At each end of every tooth in a 12-tooth motor core, the wire has to turn without touching iron, frame or rotor. Design the piece that it turns on.

Heights are from the core's end, radii from the axis. The tooth is 3.4 mm wide. Its tip spans radius 12.2 to 13.1 mm, and the slots end at 24.3 mm. Film liners stand 3 mm high along both flanks. Over that level the coil builds up 1.5 mm near the bore and 3.5 mm near the yoke.

A connection ring, 51.4 mm outside and 1.2 mm thick, rests at 7 mm on one end of the core. Its notches are 2.4 mm wide and reach in to radius 24.7 mm; it must not turn. At the other end a casting begins at 8.8 mm. Stay inside radius 26 mm and your own 30° sector. The winding runs at about 110 °C and is filled with epoxy. Flame rating V0; 480,000 a year.

One moulding serves both ends of the core, so a single tool makes all 480,000. PBT with 30% glass, V0 grade, suits 110 °C and the flame rating.

The saddle is as wide as the tooth, 3.4 mm, and 3 mm high, level with the liners. Its long edges are rounded to 0.4 mm for the wire. It is cored from below to walls of about 1 mm, so that it doesn't sink.

The coil reaches 3 + 3.5 = 6.5 mm near the yoke, so the outer wall is 7 mm high and also carries the connection ring. It ends at radius 25.7 mm and keeps 0.1 mm from each sector's edge. Near the bore the coil reaches 4.5 mm; there a guard 4.6 mm high and 4.3 mm wide keeps wire off the rotor. A peg of 0.8 × 1.6 mm, 1.2 mm high, enters the ring's notch. At the other end it stops at 8.2 mm, 0.6 mm short of the casting.

The model, in CadQuery:

```python
"""End insulator. On the end of the tooth along +X; the two liners beside it locate it."""

import math
import cadquery as cq

SLOTS = 12
STATOR_BORE = 24.4
TOOTH_W = 3.4
TIP_BACK = 13.1
YOKE_AT = 24.3
HALF_SLOT = 180 / SLOTS
CAP_T, CAP_H, CAP_OD, CAP_WALL, CAP_PLAY, CAP_DRAFT = 3, 7, 51.4, 1, 0.1, 0.5
GUARD_W, GUARD_H = 4.3, 4.6
PEG_AT, PEG_T, PEG_W = 25.2, 0.8, 1.6
RING_T = 1.2


def polar(radius, degrees):
    return radius * math.cos(math.radians(degrees)), radius * math.sin(math.radians(degrees))


def flank_end(inset):
    """Where a tooth's flank meets the flat bottom of the slot about +X."""
    return on_flank(inset, YOKE_AT - inset)


def on_flank(inset, x):
    """The point of a tooth's flank at x, in the slot about +X."""
    c, s = polar(1, HALF_SLOT)
    return x, (TOOTH_W / 2 + inset - x * s) / c


def to_tooth(x, y):
    """A point of the slot about +X, along and across the tooth below it."""
    c, s = polar(1, HALF_SLOT)
    return x * c - y * s, x * s + y * c


root, wing = to_tooth(*flank_end(0)), to_tooth(YOKE_AT, -CAP_PLAY)
rim = to_tooth(math.sqrt((CAP_OD / 2) ** 2 - CAP_PLAY**2), -CAP_PLAY)

# the saddle that the coil is wound over
saddle_l = PEG_AT - TIP_BACK + 0.5
cap = (
    cq.Workplane("XY")
    .box(saddle_l, TOOTH_W, CAP_T, centered=(False, True, False))
    .translate((TIP_BACK - 0.5, 0, 0))
    .faces(">Z")
    .edges("|X")
    .fillet(0.4)
)

# cored from below
core = (
    cq.Sketch()
    .rect(YOKE_AT - TIP_BACK - 0.4, TOOTH_W - 2 * CAP_WALL)
    .vertices()
    .fillet(0.4)
)
cap = cap.cut(
    cq.Workplane("XY", origin=((TIP_BACK + YOKE_AT) / 2, 0, 0))
    .placeSketch(core)
    .extrude(CAP_T - CAP_WALL, taper=1)
)

# the wall that keeps the coil off the frame
wall = (
    cq.Workplane("XY")
    .moveTo(root[0], -root[1])
    .lineTo(wing[0], -wing[1])
    .lineTo(rim[0], -rim[1])
    .threePointArc((CAP_OD / 2, 0), rim)
    .lineTo(*wing)
    .lineTo(*root)
    .close()
    .extrude(CAP_H, taper=CAP_DRAFT)
)

# the guard that keeps it out of the bore
guard = (
    cq.Workplane("XY")
    .center((TIP_BACK + STATOR_BORE / 2) / 2, 0)
    .rect(TIP_BACK - STATOR_BORE / 2, GUARD_W)
    .extrude(GUARD_H, taper=CAP_DRAFT)
)

# the peg that holds the connection board
peg = cq.Workplane("XY", origin=(PEG_AT, 0, CAP_H)).box(
    PEG_T, PEG_W, RING_T, centered=(True, True, False)
)

result = cap.union(wall).union(guard).union(peg)
```
